Two players' bays share one cabinet, and this wall separates them while letting light and sight through. x is measured from the cabinet's centre, y from mid-depth, z from the ground under the machine.

It meets the front sheet at y −160.8, the floor at z 625.2 and the ceiling at z 1336.8. The ceiling has a 14 mm deep flange against the front sheet. The floor's rear sill rises to z 690, with its inner face at y 160.8.

A rear cover lies at y 160.8. Two M4 screws, driven from the left bay, hold it at x −11.5, z 960 and 1150. Gantries go in from behind, so no flange of this wall may stand out into a bay above z 1190.

A 248 × 230 mm pane is centred at y 0, z 1124, with a 7 mm lap all round. Mains leads cross through a 20 mm grommet hole at y 85, z 680. Play floors carrying 30 N are welded to both faces. Yearly need: 600.

A plain sheet does most of this job; only the rear cover's screws call for a fold. I use 1.2 mm DC01, laser cut, with a single bend, then welded in and powder coated.

The fold reaches to x −20 in the left bay, where a driver can reach the two 4.5 mm screw holes. It starts at z 691.5, just above the floor's sill, and stops at z 1170, so gantries pass in freely above it. Above and below the fold, the wall's rear edge stops 4 mm short of the cover plane.

The window is 234 × 216 mm, which leaves the pane its 7 mm lap, and has 5 mm corner radii. A notch 3 mm wide and 14 mm high at the top front corner clears the ceiling's flange. The lead hole is 20 mm to suit the grommet.

CAD program (build123d, mm):

```python
"""Divider."""

import math
from build123d import *

T = 1.2  # cabinet sheet
RELIEF = 1.5
CLEAR = {2: 2.4, 3: 3.4, 4: 4.5, 6: 6.6}
HALF_W = 290
BACK = 162
FRONT = -162
Z_DECK = 624
Z_HEADER = 1338
Z_FLOOR, Z_CEILING = Z_DECK + T, Z_HEADER - T
SIDE_WINDOW_W, SIDE_WINDOW_H, Z_SIDE_WINDOW = 234, 216, 1124
REAR_FLANGE, Z_REAR_SILL, Z_REAR_FLANGE = 20, 690, 1170
COVER_SCREWS = [(x, z) for x in (-HALF_W + 12, -11.5, HALF_W - 12) for z in (960, 1150)]  # their heads lie inside the bays
GROMMET_D = 20  # hole for the mains leads' grommet
CROSSING = (85, 680)  # mains through the divider
CUT = Mode.SUBTRACT
X, Y, Z = Vector(1, 0, 0), Vector(0, 1, 0), Vector(0, 0, 1)


def across(axis, value):
    """The sketch plane square to an axis: (y, z) for x, (x, z) for y, (x, y) for z."""
    return {"x": Plane.YZ.offset(value), "y": Plane.XZ.offset(-value), "z": Plane.XY.offset(value)}[axis]


def prism(shape, axis, start, end, mode=Mode.ADD):
    """Extrudes a flat sketch from one station on an axis to another."""
    extrude(across(axis, start) * shape, amount=abs(end - start), dir={"x": X, "y": Y, "z": Z}[axis] * math.copysign(1, end - start), mode=mode)


def block(xs, ys, zs, mode=Mode.ADD):
    with Locations((min(xs), min(ys), min(zs))):
        Box(*(max(s) - min(s) for s in (xs, ys, zs)), align=Align.MIN, mode=mode)


def rounds(axis, start, end, d, centres=((0, 0),), mode=Mode.ADD):
    with BuildSketch() as sketch:
        with Locations(*centres):
            Circle(d / 2)
    prism(sketch.sketch, axis, start, end, mode)


def holes(axis, start, end, d, centres=((0, 0),)):
    rounds(axis, start, end, d, centres, CUT)


def pads(axis, start, end, w, h, centres=((0, 0),), r=0, mode=Mode.ADD):
    with BuildSketch() as sketch:
        with Locations(*centres):
            RectangleRounded(w, h, r) if r else Rectangle(w, h)
    prism(sketch.sketch, axis, start, end, mode)


def windows(axis, start, end, w, h, centres=((0, 0),), r=0):
    pads(axis, start, end, w, h, centres, r, CUT)


def section(points, t=T, radii=None):
    """The section of a bent sheet: points run along the face that lies outside the first bend; radii are inside radii."""
    points = [Vector(*p) for p in points]
    ways = [(b - a).normalized() for a, b in zip(points, points[1:])]
    side = math.copysign(1, ways[0].cross(ways[1]).Z)
    normals = [Z.cross(w) * side for w in ways]
    skins = []
    for depth in (0, t):
        edges, last = [], points[0] + normals[0] * depth
        for k, corner in enumerate(points[1:-1]):
            a, b = normals[k], normals[k + 1]
            r = radii[k] if radii else t
            reach = r + t if ways[k].cross(ways[k + 1]).Z * side > 0 else -r
            centre = corner + (a + b) * (reach / (1 + a.dot(b)))
            arc = [centre - n * (reach - depth) for n in (a, (a + b).normalized(), b)]
            edges += [Edge.make_line(last, arc[0]), Edge.make_three_point_arc(*arc)]
            last = arc[2]
        skins += [*edges, Edge.make_line(last, points[-1] + normals[-1] * depth)]
    ends = [Edge.make_line(p, p + n * t) for p, n in ((points[0], normals[0]), (points[-1], normals[-1]))]
    return Face(Wire(skins + ends))


def fold(axis, start, end, points, t=T, radii=None):
    """A bent strip whose bends run along the axis."""
    prism(section(points, t, radii), axis, start, end)


REAR = BACK - T
INNER_FRONT = FRONT + T


def side_window(start, end):
    windows("x", start, end, SIDE_WINDOW_W, SIDE_WINDOW_H, [(0, Z_SIDE_WINDOW)], 5)


with BuildPart() as part:
    block((-T / 2, T / 2), (INNER_FRONT, REAR - 4), (Z_FLOOR, Z_CEILING))
    fold("z", Z_REAR_SILL + RELIEF, Z_REAR_FLANGE, [(T / 2, REAR - 10), (T / 2, REAR), (-REAR_FLANGE, REAR)])
    block((-T, T), (INNER_FRONT, INNER_FRONT + 3), (Z_CEILING - 14, Z_CEILING), CUT)
    side_window(-T, T)
    holes("y", REAR - T, REAR, CLEAR[4], [p for p in COVER_SCREWS if abs(p[0]) < REAR_FLANGE])
    holes("x", -T, T, GROMMET_D, [CROSSING])

result = part.part
```
